This part holds a 200 W servo motor beside the hollow shaft of a robot's forearm-roll drive, and closes the rear of its greased gear case.

Datum: the hollow shaft's axis, z = 0 at the motor's mounting face.
- Motor: axis 45 mm below, pilot 50 × 3, four M5 on a 70 circle. A 46 × 2 O-ring lies in front of the pilot, in a gap of 1.6 mm. Its pinion is 32 across and ends at z = 30.
- Shaft: gear 62 across at z = 19 to 29; rear bearing 35 × 47 × 7 at z = 10 to 17, which must float lengthwise.
- Drive housing: face at z = 39 with a 64 mm spigot 7 long, which carries an O-ring at z = 33.5 to 36.2, and four M5 threads at radius 44, at 0, 180, 210 and 330°.
- A 25 mm cable tube passes through on the shaft's axis and turns half a turn each way. Grease must stay in.

The assembled drive is pushed through a 120 mm bore. Peak motor torque is 1.9 Nm. 300 a year.

Two bores must hold a 45 mm gear centre distance, and the loads are small: 1.9 / 0.015 = 127 N at the teeth. A block of 6061-T6 milled from plate suits that, without a casting pattern.

The block is 39 mm thick, from motor face to housing face. From the front come a 64 mm gear room down to z = 17 and a 47 mm bearing seat 8 deep, which gives the 7 mm bearing 1 mm of float. From the back come a 50 mm bore for the motor's pilot, 3 + 1.6 = 4.6 mm deep to hold the O-ring too, and a 35 mm pinion pocket. The pocket stops at 31.5, so the case stays closed. The two rooms overlap by 32 + 17.5 - 45 = 4.5 mm, and there the gears mesh.

Round the cable tube are seats for a 25 × 32 × 4 lip seal and a plain bush. Two M6 holes in the rear wall serve for grease. The outline narrows toward both ends to pass the 120 mm bore.

CAD program (CadQuery, mm):

```python
"""J4 motor bracket."""

import math
import cadquery as cq

LEAD = 0.5
CLEARANCE = {3: 3.4, 4: 4.5, 5: 5.5, 6: 6.6, 8: 9, 10: 11, 16: 18}


def polar(radius, angle):
    return radius * math.cos(math.radians(angle)), radius * math.sin(math.radians(angle))


def ring(circle, count, start=0):
    return [polar(circle / 2, start + 360 * k / count) for k in range(count)]


ROLL_MOTOR = {"pilot": 50, "pilot_h": 3, "circle": 70, "screw": 5}
CORD_GROOVE = (2.7, 1.6)
BEARINGS = {"6910": (50, 72, 12), "6807": (35, 47, 7), "6806": (30, 42, 7), "6900": (10, 22, 6)}


def motor_holes(motor):
    return ring(motor["circle"], 4, 45)


BRACKET_T = 39
BRACKET_WALL = 17
J4_WHEEL, J4_PINION = {"module": 1, "teeth": 60}, {"module": 1, "teeth": 30}
J4_CENTRES = J4_WHEEL["module"] * (J4_WHEEL["teeth"] + J4_PINION["teeth"]) / 2
BRACKET_OUTLINE = [(17, 35.5, 30), (-17, 35.5, 30), (-51, 6, 10), (-51, -26, 10), (-31, -46, 12), (-31, -76, 9), (31, -76, 9), (31, -46, 12), (51, -26, 10), (51, 6, 10)]
BRACKET_SCREWS, J4_PLUGS = [polar(44, angle) for angle in (0, 180, 210, 330)], [polar(28, angle) for angle in (20, 160)]
WHEEL_ROOM = 64
PINION_POCKET = (35, 31.5)
BEARING_FLOAT = 1
TUBE_BUSH = (28, 5)
TUBE_SEAL = (25, 32, 4)


def outline(points, height):
    """A closed plate through points; a third number rounds that corner."""
    plate = cq.Workplane("XY").polyline([point[:2] for point in points]).close().extrude(height)
    for x, y, radius in points:
        plate = plate.edges(cq.selectors.NearestToPointSelector((x, y, height / 2))).fillet(radius)
    return plate


def seat(z, size, depth, up=False):
    """A round seat with a lead-in at its mouth, sunk down from z or up into the part."""
    r, way = size / 2, 1 if up else -1
    return (
        cq.Workplane("XZ")
        .polyline([(0, z), (r + LEAD, z), (r, z + way * LEAD), (r, z + way * depth), (0, z + way * depth)])
        .close()
        .revolve(360, (0, 0), (0, 1))
    )


def holes(spots, size, depth):
    """Round holes up from the underside."""
    return cq.Workplane("XY").pushPoints(spots).circle(size / 2).extrude(depth)


motor_spot = (0, -J4_CENTRES, 0)

bracket = (
    outline(BRACKET_OUTLINE, BRACKET_T)
    .cut(seat(BRACKET_T, WHEEL_ROOM, BRACKET_T - BRACKET_WALL))
    .cut(seat(BRACKET_WALL, BEARINGS["6807"][1], BEARINGS["6807"][2] + BEARING_FLOAT))
    .cut(holes(BRACKET_SCREWS, CLEARANCE[5], BRACKET_T))
    .cut(seat(0, *TUBE_SEAL[1:], up=True))
    .cut(seat(TUBE_SEAL[2], TUBE_BUSH[0], TUBE_BUSH[1] + 0.5, up=True))
    .cut(seat(0, ROLL_MOTOR["pilot"], ROLL_MOTOR["pilot_h"] + CORD_GROOVE[1], up=True).translate(motor_spot))
    .cut(holes([(0, 0)], *PINION_POCKET).translate(motor_spot))  # blind, so that the gears run in a closed case
    .cut(holes(motor_holes(ROLL_MOTOR), ROLL_MOTOR["screw"], 9.5).translate(motor_spot))
    .cut(holes(J4_PLUGS, 6, BRACKET_WALL))
)

result = bracket
```
